Two facing side plates carry the switching mechanism of a 200 A breaker. This is the right one.

Positions are (along the breaker from its middle, out from the case's seat), in mm.

- Pivots and stops, each with a 3 mm end: handle (−12.5, 24.5), cradle (4, 42), cradle stop (13.1, 46.8), arm keeper (13.3, 34), latch pin (−31, 44).
- Inner face 13 mm from the breaker's middle plane. The handle's yoke swings outside, from 14.7 mm.
- Seat: 1.3 to 20 mm along, with 3.5 mm holes at 6 and 15.5 mm, 8 mm from the middle plane, reached from behind.
- A 14 mm crossbar crosses at (−23, 14). Its cheeks pass 0.5 mm inside the plate, over the handle's pivot.
- A cover wall begins 18.8 mm along, from 36 mm out.
- Loads: about 170 N on the handle's pivot, 90 N on the latch pin.
- 20,000 a year.

All pivots must keep their distances from each other, so one flat plate holds all five, pierced in one die. Only 1.7 mm is free between its inner face and the yoke; steel of 1.5 mm leaves 0.2 mm. That is strong enough: 170 N on a hole of 3 × 1.5 mm is 38 MPa.

A foot, bent inward, stands on the case's seat. Its two M3 threads run through drawn collars, which make them 2.8 mm long instead of 1.5. The screws come from behind, so they can be tightened with the mechanism already in the case.

The lower edge slants up toward the latch and passes the crossbar with 0.8 mm to spare. The edge facing the cover wall leans back, because a straight one would hit it.

The handle's hole is countersunk on the inside. Its rivet then ends flush, where the crossbar's cheeks pass 0.5 mm away. Zinc plating prevents rust.

The model, in build123d:

```python
"""Right frame.

x is counted from the breaker's middle plane, y along the breaker from its middle, z out from its back: the case's seat lies at z = 9.
"""

from math import atan2, cos, degrees, radians, sin
from build123d import *

STEEL = 1.5
STEEL_R = 1
STEEL_COLLAR_H = 1.3
SMALL_PIVOT_D = 3
FRAME_RIVET_D = 5
CROSSBAR_AT = (-23, 23)
OPEN = 17
ARM_TOP = 5
ARM_TIP = 59
ARM_BACK = ((24.5, ARM_TOP), (ARM_TIP, 4))
HANDLE_AT = (-12.5, 33.5)
FLARE = 0.6
CRADLE_AT = (4, 51)
CRADLE_SWING = 15
CRADLE_HUB = 5
CRADLE_HEEL = 7
FRAME_X = 13
FRAME_SEAT = 9
FRAME_FOOT = (1.5, 19.5)
FRAME_TOE = 1
FRAME_TOP = 60.5
FRAME_FIX_X = 8
FRAME_FIX_YS = (6, 15.5)
FRAME_TAP = 3
KEEPER_REACH, KEEPER_GAP = 16, 1.5  # a rivet of the frames keeps the middle arm only while the cover is off
FRAME_OUTLINE = [(FRAME_FOOT[1], 14), (17.5, FRAME_TOP, 3), (-34.7, FRAME_TOP, 3), (-34.7, 46, 3), (-26.5, 35, 5),
                 (FRAME_FOOT[0], 15.5, 2), (FRAME_FOOT[0], 14)]
LATCH_AT = (-31, 53)


def turned(point, angle, about=(0, 0)):
    """A point given from a pivot, turned by an angle, and counted from the pivot's origin."""
    c, s = cos(radians(angle)), sin(radians(angle))
    return (about[0] + point[0] * c - point[1] * s, about[1] + point[0] * s + point[1] * c)


def heading(start, end):
    return degrees(atan2(end[1] - start[1], end[0] - start[0]))


CRADLE_STOP_AT = turned((CRADLE_HUB + FRAME_RIVET_D / 2, CRADLE_HEEL), -CRADLE_SWING, CRADLE_AT)
UP = (Align.CENTER, Align.CENTER, Align.MIN)
CUT = Mode.SUBTRACT


def outline(points):
    """A face inside corner points, rounded where a point has a radius."""
    corners = [p[:2] for p in points]
    if sum(a[0] * b[1] - a[1] * b[0] for a, b in zip(corners, corners[1:] + corners[:1])) < 0:
        corners.reverse()
    with BuildSketch() as sketch:
        Polygon(*corners, align=None)
        for u, v, radius in (p for p in points if len(p) == 3):
            fillet(sketch.vertices().sort_by_distance((u, v, 0))[0], radius)
    return sketch.sketch


def bent(path, thickness, radius):
    """The section of a strip whose middle follows a path, bent to one inside radius."""
    ways = [heading(a, b) for a, b in zip(path, path[1:])]
    edges = {-1: [], 1: []}
    for point, before, after in zip(path, ways[:1] + ways, ways + ways[-1:]):
        bend = (after - before + 180) % 360 - 180
        for side, edge in edges.items():
            corner = turned((0, side * thickness / 2 / cos(radians(bend / 2))), before + bend / 2, point)
            edge.append((*corner, radius + thickness * (side * bend < 0)) if bend else corner)
    return outline(edges[-1] + edges[1][::-1])


def prism(sketch, plane, ends, mode=Mode.ADD, taper=0):
    """Extrudes a sketch from one offset of a plane to another."""
    way = 1 if ends[1] > ends[0] else -1
    face = (plane.offset(ends[0]) * sketch).face()
    extrude(face if way > 0 else -face, abs(ends[1] - ends[0]), dir=plane.z_dir * way, taper=taper, mode=mode)


def rounds(plane, places, d, ends, mode=CUT):
    """Round holes, or with Mode.ADD pins, square to a plane."""
    with Locations(*[plane.location * Pos(u, v, min(ends)) for u, v in places]):
        Cylinder(d / 2, abs(ends[1] - ends[0]), align=UP, mode=mode)


OPEN_BACK = [turned(point, OPEN, CROSSBAR_AT) for point in ARM_BACK]
KEEPER_AT = turned((KEEPER_REACH, FRAME_RIVET_D / 2 + KEEPER_GAP), heading(*OPEN_BACK), OPEN_BACK[0])
FRAME_RIVETS = [CRADLE_STOP_AT, CRADLE_AT, KEEPER_AT]
FRAME_FACES = (FRAME_X, FRAME_X + STEEL)

plate, foot_z = FRAME_FACES, FRAME_SEAT + STEEL / 2
with BuildPart() as frame:
    prism(outline(FRAME_OUTLINE), Plane.YZ, plate)
    ankle = [(FRAME_TOE, foot_z), (FRAME_X + STEEL / 2, foot_z), (FRAME_X + STEEL / 2, FRAME_OUTLINE[0][1])]
    prism(bent(ankle, STEEL, STEEL_R), Plane.XZ, [-y for y in FRAME_FOOT])
    for d, mode in ((FRAME_TAP + STEEL, Mode.ADD), (FRAME_TAP, CUT)):  # tapped collars
        rounds(Plane.XY, [(FRAME_FIX_X, y) for y in FRAME_FIX_YS], d, (FRAME_SEAT, FRAME_SEAT + STEEL + STEEL_COLLAR_H), mode)
    rounds(Plane.YZ, [LATCH_AT], SMALL_PIVOT_D + 0.1, plate)
    rounds(Plane.YZ, [*FRAME_RIVETS, HANDLE_AT], SMALL_PIVOT_D, plate)
    with Locations(Plane.YZ.location * Pos(*HANDLE_AT, FRAME_X)):  # the yoke's rivet is set flush
        Cone(SMALL_PIVOT_D / 2 + FLARE, SMALL_PIVOT_D / 2, FLARE, align=UP, mode=CUT)

result = frame.part
```
